- One half of the lock that draws a split eyeglass rim shut round its lens. It sits just above the split, on the nose side.
- Rim: spring-steel wire, 1.0 mm wide and 2.0 mm deep, with edges rounded to 0.25 mm, which must keep its temper beyond the joint. Beside the block its middle curves at a radius of 30 mm. The lens sits in a 120 degree V groove, 0.5 mm deep, along the middle of its inner side.
- Datum: the screw's axis, parallel to the rim at the split, 2.05 mm behind the middle of the wire and 0.55 mm toward the nose from it.
- An M1.2 x 0.25 screw, 4.5 mm long, comes up through a lower block 2.2 mm long.
- The lower block's top face is the stop. It has a 90 degree V groove, 0.28 mm deep, running sideways 1.8 mm ahead of the axis.
- The two wire ends must line up front to back.
- The rim pulls with up to 85 N.
- A pad arm begins 3.7 mm above the split.
- 40,000 a year, for left and right eyes.

This small piece has to hold a thread, seat on a wire and locate its partner. It is moulded in 316 stainless, then drilled and tapped.

A barrel 2.1 mm across stands behind the rim and leaves 0.45 mm of wall round the M1.2 thread. From it a lip, 1.1 mm thick, runs 1.5 mm forward along the rim's nose side. Wire and block touch along the whole flat behind the rim. The lip is straight and the rim curves away from it, so on the nose side they meet only at the split and stand 0.17 mm apart at the block's top. The laser weld can stay within the block's length, but its main seam must run along the flat, from the lens side; along the lip only the first 1.5 mm from the split, where the gap is under 0.04 mm, is close enough to weld. The lens groove comes within 0.28 mm of the line where wire and flat meet on the lens side, so trial welds must be cut across to show that the seam leaves the groove whole.

The block is 3.2 mm long, which keeps its top face 0.5 mm, and the ridge on it 0.2 mm, below the pad arm. The screw reaches 2.3 mm into it, about nine turns.

A V ridge on the lip stands 0.27 mm high, just less than the groove's depth, so the flat faces still meet. Both ends carry the ridge, so the block can be turned over for the other eye.

The part in CadQuery (millimetres):

```python
"""Upper block."""

import cadquery as cq

RIM_W = 1
BLOCK_W = 2.1
BLOCK_EDGE = 0.2
UPPER_L = 3.2
BLOCK_LIP = 1.5
KEY_RIDGE = 0.38
RIM_SCREW = (1.2, 0.25, 4.5, 1.8, 0.6)
machined = True
length = UPPER_L
bore = RIM_SCREW[0] if machined else None
key = KEY_RIDGE

r = BLOCK_W / 2
block = (
    cq.Workplane("XY", origin=(0, 0, -length / 2))
    .moveTo(-r, 0)
    .threePointArc((0, -r), (r, 0))
    .lineTo(r, r + BLOCK_LIP)
    .lineTo(RIM_W - r, r + BLOCK_LIP)
    .lineTo(RIM_W - r, r)
    .lineTo(-r, r)
    .close()
    .extrude(length)
    .edges("|Z")
    .filter(lambda e: e.Center().y > r / 2)
    .fillet(BLOCK_EDGE)
)

# A V key brings the wire's ends into line; both ends have it, so the block fits either eye
ridge = cq.Workplane("XY").box(BLOCK_W - RIM_W, key, key).rotate((0, 0, 0), (1, 0, 0), 45)
for way in (1, -1):
    block = block.union(ridge.translate((RIM_W / 2, r + BLOCK_LIP / 2, way * length / 2)))

if bore:
    block = block.cut(cq.Workplane("XY").circle(bore / 2).extrude(length, both=True))

result = block
```
